Front half of a starboard wing on an underwater vehicle's pivoted tow arm. Datum: pivot axis at the vehicle's middle; x forward, y outboard, z up.
- Arm: outer face y = 145, from z = -16 to 10. M5 threads at z = -6: x = -21, 32, 84, 136 for the wing, 110 for an anode that sits on it.
- Pivot pin's head and washer, 24 across, stand out to y = 151 round x = 0 and must stay reachable.
- Aft plate, 3 mm, lies under the wing at z = 7 to 10. M4 screws at (-36, 189), (-31, 224), (-17, 223), (-5, 189), (11, 162), and at the tip (-28, 254), (-5, 254).
- Both plates together: at least 0.02 m² in plan.
- Two 4.5 mm cables are tied under the leading edge.
- Span limit y = 300.
- 150 N downward at the tip; seawater.
- One per vehicle, 20 a year.

A flat plate is enough at swimming speed, and it can be laser-cut and folded without tooling. 5052-H32 bends well and stands seawater; it is anodised.

The 3 mm sheet lies on the arm's top level, and its root is folded down over the arm's side. The fold is interrupted for 14 mm on each side of the pivot, which clears the washer by 2 mm. The pin is not free from outboard, though: its washer reaches z = 12, while the aft plate starts at z = 7 and the sheet at 10. No socket gets past them, so the wing has to come off, with five screws and three cable ties, before the pin can be drawn. That misses the brief. The fold must become 15 mm taller, and the aft plate must rise with the sheet, to z = 22 to 25. Its screws, which end 6 mm under it, then clear a 24 mm socket by 4 mm, and the bending at the bolt line stays the same. The short flange behind the pivot carries the aft plate's load into the arm.

150 N at y = 266 bend the flange most at its bolt line. Less five holes of 5.5, 149 mm remain, and 150 x 119.5 / 224 mm³ gives an average of 80 MPa, against a yield near 190. The tip lies level with the pivot, so the short flange takes more than its share; that has to be tested.

The chord shrinks from 205 mm at the root to 58 at the tip. The leading edge is swept by 50°, which lets weed and lines slide off, and its outer corner has a 25 mm radius. Three 4 mm holes, 6.5 mm inside that edge, take the cable ties.

The model, in CadQuery:

```python
"""Starboard wing. Here y points to port, so the wing lies at negative y."""

from math import atan2, cos, degrees, radians, sin
import cadquery as cq

CLEAR = {2: 2.4, 3: 3.4, 4: 4.5, 5: 5.5, 6: 6.6, 8: 9}
ARM_IN = 139
ARM = 6
ARM_TOP = 10
SHEET = 3
WING_TOP, WING_TIP = ARM_TOP + SHEET, 266
WING_ROOT = ARM_IN + ARM + 2 * SHEET
WING_TAIL, WING_NOSE = -47, 158
WING_NOTCH, WING_NOTCH_CORNER, WING_FLANGE_LOW = 14, 3.5, -16  # the root is folded down on both sides of the pivot
WING_FLANGES = ((WING_TAIL, -WING_NOTCH), (WING_NOTCH, WING_NOSE))
WING_BOLTS, WING_ANODE_AT, WING_BOLT_Z = (-21, 32, 84, 136), 110, -6
WING_HOLES = (*WING_BOLTS, WING_ANODE_AT)
WING_PLAN = ((WING_TAIL, WING_ROOT), (WING_NOSE, WING_ROOT), (20, WING_TIP), (-38, WING_TIP))
LAP_SCREWS = ((-36, 189), (-31, 224), (-17, 223), (-5, 189), (11, 162))
TIP_SCREWS = ((-28, 254), (-5, 254))
WING_TIES = (38, 128, 163)
TIE_HOLE_IN = 6.5


def polar(r, angle):
    return r * cos(radians(angle)), r * sin(radians(angle))


def angle_section(outer_y, top, inner_y, low, sheet):
    """A sheet bent down through a right angle at outer_y, with an inner radius of one thickness."""
    way = 1 if inner_y > outer_y else -1
    y, z = outer_y + way * sheet, top - sheet
    bend_y, bend_z = y + way * sheet, z - sheet
    inner, outer = polar(sheet, 45), polar(2 * sheet, 45)
    return (
        cq.Workplane("YZ")
        .moveTo(bend_y, top)
        .lineTo(inner_y, top)
        .lineTo(inner_y, z)
        .lineTo(bend_y, z)
        .threePointArc((bend_y - way * inner[0], bend_z + inner[1]), (y, bend_z))
        .lineTo(y, low)
        .lineTo(outer_y, low)
        .lineTo(outer_y, bend_z)
        .threePointArc((bend_y - way * outer[0], bend_z + outer[1]), (bend_y, top))
        .close()
    )


EDGE_ANGLE = degrees(atan2(WING_PLAN[2][1] - WING_PLAN[1][1], WING_PLAN[2][0] - WING_PLAN[1][0]))


def on_edge(along, out=0.0):
    """A point of the port wing, along its leading edge from the root and square to it."""
    (x, y), (dx, dy) = WING_PLAN[1], polar(1, EDGE_ANGLE)
    return x + along * dx + out * dy, y + along * dy - out * dx


def make_port_wing():
    """The short flange behind the pivot takes the load of the aft plate into the arm's eye."""
    notch = (
        cq.Workplane("XY", origin=(0, WING_ROOT - WING_NOTCH_CORNER, ARM_TOP))
        .rect(2 * WING_NOTCH, 4 * WING_NOTCH_CORNER)
        .extrude(SHEET)
        .edges("|Z")
        .fillet(WING_NOTCH_CORNER)
    )
    part = (
        cq.Workplane("XY", origin=(0, 0, ARM_TOP))
        .polyline(WING_PLAN)
        .close()
        .extrude(SHEET)
        .edges(cq.selectors.NearestToPointSelector((*WING_PLAN[2], ARM_TOP + SHEET / 2)))
        .fillet(25)
        .cut(notch)
    )
    for start, end in WING_FLANGES:
        section = angle_section(ARM_IN + ARM, WING_TOP, WING_ROOT + 0.01, WING_FLANGE_LOW, SHEET)
        part = part.union(section.extrude(end - start).translate((start, 0, 0)))

    top = cq.Workplane("XY", origin=(0, 0, WING_TOP))
    flange = cq.Workplane("ZX", origin=(0, ARM_IN + ARM + SHEET, 0))
    return (
        part.copyWorkplane(top)
        .pushPoints(LAP_SCREWS + TIP_SCREWS)
        .hole(CLEAR[4], SHEET)
        .copyWorkplane(top)
        .pushPoints([on_edge(s, -TIE_HOLE_IN) for s in WING_TIES])
        .hole(4, SHEET)
        .copyWorkplane(flange)
        .pushPoints([(WING_BOLT_Z, x) for x in WING_HOLES])
        .hole(CLEAR[5], SHEET)
    )


result = make_port_wing().mirror("XZ")
```
